- Upper cover of the arch and head of a serving robot. z is measured from the uprights' ends, x from the middle, y forward.
- Uprights: 100 x 32 mm hollow section, 2 mm wall, inner faces at x = ±220.
- A metal crossbar runs across inside, 50 mm wide, top at z = 104.5.
- A lower shell meets this one 25 mm outside the frame's inner face, which is z = 113 across the top.
- Emergency stop at (74, -8): 22 mm panel switch, 22 mm deep. A fist may strike it with 200 N.
- Power button at (-74, -8): 16 mm panel hole.
- A ceiling camera at (0, 0) reaches 33 mm above the bar and looks up through a 29 mm glass, 2 mm thick.
- A screen closes the front and a light lens the rear.
- Wiped daily; 3,000 a year.

The camera fixes the roof: it ends 33 mm above the crossbar, so the roof's inside lies there. A white ABS shell of 2.5 mm, open below, covers arch and head in one moulding.

A thin roof would give way under a fist on the stop button. Two slim props beside the switch end 0.2 mm above the crossbar, so a blow closes that gap and goes into metal. Shared between them, 200 N is about 10 MPa.

Four bosses stand on the crossbar and four more sit at the corners, with pilots for 3.5 mm tapping screws driven from below, so no screw shows on top. Between screws the seam could gape, so a 2 mm half lap runs round both corners. Tapered spigots reach 10 mm into the uprights and keep the shell's ends flush with them.

The camera's glass lies in a recess inside a raised ring, which keeps standing water off it.

The model, in CadQuery:

```python
"""Arch top. Here the uprights' ends lie at z = 1112, not at 0."""

import cadquery as cq
from math import cos, radians, sin, sqrt, tan

SIDES = (-1, 1)  # left, right
WALL = 3
DRAFT = 2
UPRIGHT_X, UPRIGHT_T, UPRIGHT_W, UPRIGHT_FACE, CREASE = 220, 32, 100, 60, 25
UPRIGHT_TO = 1112
ARCH_R, SHELL = 88, 2.5
ARCH_X, ARCH_UNDER = UPRIGHT_X - ARCH_R, UPRIGHT_TO + ARCH_R
PARTING = ARCH_UNDER + CREASE
BAR_T = 8
BAR_LIFT = 8.5
BAR_UNDER = ARCH_UNDER + BAR_LIFT
BAR_TOP = BAR_UNDER + BAR_T
ARCH_SCREWS = [(s * 126, y) for s in SIDES for y in (-15, 15)]
CORNER_SCREWS, CORNER_SEAT = [(s * 200, e * 33) for s in SIDES for e in SIDES], UPRIGHT_TO + 80  # beside the crossbar
LIP_H, LIP_INSET, LIP_PLAY, LIP_Y = 2, 1.4, 0.1, 45  # half lap between the arch's shells
TONGUE_L = 10
TONGUE_W = 5
TONGUE_T = 1.6
TOP_TONGUE = (27.3, 7)
POD_TOP = 1252
POD_NOSE = 130
POD_TAIL = -80
POD_WAIST = (PARTING, 92, -88, 140, -28, 104)
POD_CROWN = (POD_TOP, 74, -60, 102, -22, 84)
LENS_H = 12
LENS_END = -68
LENS_RAKE = 27
STOP_AT, POWER_AT, EYE_Y, EYE_D = (74, -8), (-74, -8), 0, 30
PANEL_HOLE = 22.3  # IEC 60947-5-1 panel hole
STOP_PROPS = [(STOP_AT[0], 14), (90, 8)]  # take a blow on the stop button to the crossbar
SCREEN_W = 256
SCREEN_TILT = 24
SCREEN_Y, SCREEN_Z = 69, 1211
SCREEN = cq.Plane((0, SCREEN_Y, SCREEN_Z), (-1, 0, 0), (0, cos(radians(SCREEN_TILT)), sin(radians(SCREEN_TILT))))


def rounded_polygon(corners):
    """A sketch through corners (x, y) or (x, y, radius)."""
    outline = cq.Sketch().polygon([corner[:2] for corner in [*corners, corners[0]]])
    for x, y, radius in (corner for corner in corners if len(corner) == 3):
        outline = outline.vertices(cq.selectors.NearestToPointSelector((x, y, 0))).fillet(radius).reset()
    return outline


def rounded_rect(width, length, radius, at):
    """A rectangle with round corners, centred at the point at."""
    return cq.Sketch().rect(width, length).vertices().fillet(radius).reset().moved(cq.Location(at))


def pegs(points, start, end, diameter, flare=DRAFT):
    """Drafted round pegs at points, of that diameter at height start and flaring toward height end."""
    height = abs(end - start)
    way = cq.Vector(0, 0, 1 if end > start else -1)
    peg = cq.Solid.makeCone(
        diameter / 2, diameter / 2 + height * tan(radians(flare)), height, cq.Vector(0, 0, start), way
    )
    return cq.Workplane().pushPoints(points).eachpoint(lambda at: peg.moved(at), combine=True)


def tapered_box(width, length, radius, start, end, flare, at=(0, 0)):
    """A box with round corners, of that size at height start and flaring toward height end."""
    grow = abs(end - start) * tan(radians(flare))
    ends = [
        rounded_rect(width + 2 * more, length + 2 * more, radius + more, (*at, z))
        for z, more in ((start, 0), (end, grow))
    ]
    return cq.Workplane().placeSketch(*ends).loft(ruled=True)


def frame_section(inset=0):
    """The section of uprights and arch: x outward from the inner face, y fore and aft."""
    edge, face = UPRIGHT_W / 2, UPRIGHT_FACE / 2
    outer_r, inner_r = 5, 9
    shoulder = cq.Vector(UPRIGHT_T - 3, edge - 2.5)
    crease = cq.Vector(CREASE, edge)

    # the bowed outer face, and the directions and normals of the two slopes that meet at the crease
    bow_r = (shoulder.y**2 + 3**2) / (2 * 3)
    bow_centre = cq.Vector(UPRIGHT_T - bow_r, 0)
    bevel = (shoulder - crease).normalized()
    bevel_normal = cq.Vector(-bevel.y, bevel.x)
    flank = (crease - cq.Vector(0, face)).normalized()
    flank_normal = cq.Vector(-flank.y, flank.x)

    # centres of the round corners
    beside = shoulder - bevel_normal * outer_r
    arm = beside - bow_centre
    reach = arm.dot(bevel)
    outer = beside + bevel * (sqrt(reach**2 - arm.dot(arm) + (bow_r - outer_r) ** 2) - reach)
    inner = cq.Vector(inner_r, face - inner_r * (1 - flank.y) / flank.x)

    half = [
        outer + (outer - bow_centre).normalized() * (outer_r - inset),
        outer + bevel_normal * (outer_r - inset),
        crease - (bevel_normal + flank_normal) * (inset / (1 + bevel_normal.dot(flank_normal))),
        inner + flank_normal * (inner_r - inset),
        cq.Vector(inset, inner.y),
    ]
    fore = [(p.x, p.y) for p in half]
    aft = [(p.x, -p.y) for p in half]
    outline = (
        cq.Workplane()
        .moveTo(*aft[0])
        .threePointArc((UPRIGHT_T - inset, 0), fore[0])
        .tangentArcPoint(fore[1], relative=False)
        .lineTo(*fore[2])
        .lineTo(*fore[3])
        .tangentArcPoint(fore[4], relative=False)
        .lineTo(*aft[4])
        .tangentArcPoint(aft[3], relative=False)
        .lineTo(*aft[2])
        .lineTo(*aft[1])
        .tangentArcPoint(aft[0], relative=False)
        .close()
    )
    return cq.Sketch().face(outline.val())


def pod_outline(row, inset):
    z, tail, tail_y, shoulder, shoulder_y, neck = row
    half = [
        (tail - inset / 2, tail_y + inset, 18 - inset),
        (shoulder - 1.3 * inset, shoulder_y + inset / 4, 40 - inset),
        (neck - inset, POD_NOSE),
    ]
    return rounded_polygon(half + [(-x, *rest) for x, *rest in half[::-1]]).moved(cq.Location((0, 0, z)))


def pod_body(cap, inset):
    """The half of the head's pod between the waist and cap; it starts just beyond the waist."""
    heights = (PARTING - 1 - inset, cap[0] - inset)
    rows = [[a + (b - a) * (z - PARTING) / (cap[0] - PARTING) for a, b in zip(POD_WAIST, cap)] for z in heights]
    return (
        cq.Workplane()
        .placeSketch(*[pod_outline(row, 1.35 * inset) for row in rows])
        .loft(ruled=True)
        .edges(">Z and (not >Y)")
        .fillet(12 - inset)
    )


def round_corners(section):
    """A section of the frame, swept round both corners of the arch."""
    return (
        cq.Workplane(origin=(UPRIGHT_X, 0, UPRIGHT_TO))
        .placeSketch(section)
        .revolve(90, (-ARCH_R, 0, 0), (-ARCH_R, -1, 0))
        .mirror("YZ", union=True)
    )


def arch_body(cap, inset=0):
    """The arch with one half of the pod; with inset, the room in it."""
    section = frame_section(inset)
    straight = (
        cq.Workplane(cq.Plane((ARCH_X, 0, ARCH_UNDER), (0, 0, 1), (-1, 0, 0)))
        .placeSketch(section)
        .extrude(2 * ARCH_X)
    )
    return round_corners(section).union(straight).union(pod_body(cap, inset))


def within_crease():
    """All that lies on the inner side of the seam between the arch's shells."""
    x, z, radius = UPRIGHT_X + CREASE, PARTING, ARCH_R + CREASE
    outline = rounded_polygon([(-x, 1000), (x, 1000), (x, z, radius), (-x, z, radius)])
    return cq.Workplane("XZ", origin=(0, 200, 0)).placeSketch(outline).extrude(400)


def before_screen():
    """All that lies in front of the screen's back."""
    return cq.Workplane(SCREEN).workplane(offset=-0.3).box(SCREEN_W, 96, 100, centered=(True, True, False))


def lens_notch():
    """The light lens's room in the upper shell."""
    edge, rake = PARTING + LENS_H / 2 + 0.2, tan(radians(LENS_RAKE))
    front = [(LENS_END + 0.4 - (z - PARTING) * rake, z) for z in (PARTING - 1, edge)]
    return (
        cq.Workplane("YZ", origin=(-130, 0, 0))
        .polyline([(-130, PARTING - 1), *front, (-130, edge)])
        .close()
        .extrude(260)
    )


def seam_lip(end, rebate=False):
    """The half lap round both corners, or the room for it: in front (1) the upper shell has the lip, behind (-1) the lower one."""
    play, inner = (LIP_PLAY, UPRIGHT_FACE / 2 + 9) if rebate else (0, LIP_Y)
    tip, root = CREASE - end * (LIP_H + 2 * play), CREASE + end * WALL
    corners = [(tip, end * (inner + 0.4)), (root, end * inner), (root, end * UPRIGHT_W), (tip, end * UPRIGHT_W)]
    return round_corners(frame_section(LIP_INSET - play).polygon([*corners, corners[0]], mode="i"))


def tongues(place, rise, cap):
    """A shell's spigots: two ribs at each end, which rise inside its wall and run on, tapered, down the wall of the upright."""
    x, y = place
    wall = 1 if x > CREASE else -1
    ribs = cq.Workplane()
    for e in SIDES:
        at = (UPRIGHT_X + x + wall, e * y)
        ribs = ribs.union(tapered_box(TONGUE_W + 2, TONGUE_T, 0.5, UPRIGHT_TO, UPRIGHT_TO + rise, 0.6 * wall, at))
    ribs = ribs.intersect(arch_body(cap, SHELL / 2))
    for e in SIDES:
        ends = [
            rounded_rect(size * TONGUE_W, size * TONGUE_T, 0.5, (UPRIGHT_X + x, e * y, UPRIGHT_TO - drop))
            for drop, size in ((0, 1), (TONGUE_L, 0.75))
        ]
        ribs = ribs.union(cq.Workplane().placeSketch(*ends).loft(ruled=True))
    return ribs.mirror("YZ", union=True)


room = arch_body(POD_CROWN, SHELL).cut(pegs(ARCH_SCREWS, BAR_TOP, POD_TOP, 7, 1))
bosses = (
    pegs(CORNER_SCREWS, CORNER_SEAT, PARTING, 7, 1)
    .intersect(arch_body(POD_CROWN, SHELL / 2))
    .cut(pegs(CORNER_SCREWS, CORNER_SEAT + 12, CORNER_SEAT, 2.6, 0.6))
)
beyond_tail = cq.Workplane("XZ", origin=(0, POD_TAIL, PARTING)).rect(400, 200).extrude(50)

shell = (
    arch_body(POD_CROWN)
    .union(pegs([(0, EYE_Y)], POD_TOP + 2, POD_TOP - 1, EYE_D + 8, 60))
    .cut(room)
    .cut(within_crease())
    .cut(seam_lip(-1, rebate=True))
    .union(seam_lip(1))
    .union(bosses)
    .union(tongues(TOP_TONGUE, 42, POD_CROWN))
    .cut(before_screen())
    .cut(lens_notch())
    .cut(beyond_tail)
    .union(pegs(ARCH_SCREWS, BAR_TOP, PARTING, 7, 1))
    .union(pegs(STOP_PROPS, BAR_TOP + 0.2, POD_TOP - SHELL + 1, 3.5, 0.6))
    .cut(pegs(ARCH_SCREWS, BAR_TOP + 12, BAR_TOP, 2.6, 0.6))
)
for at, diameter in ((STOP_AT, PANEL_HOLE), (POWER_AT, 16.2), ((0, EYE_Y), EYE_D - 8)):
    shell = shell.cut(cq.Workplane(origin=(*at, POD_TOP)).circle(diameter / 2).extrude(-2 * SHELL))
shell = shell.cut(pegs([(0, EYE_Y)], POD_TOP, POD_TOP + 3, EYE_D + 1))

result = shell
```
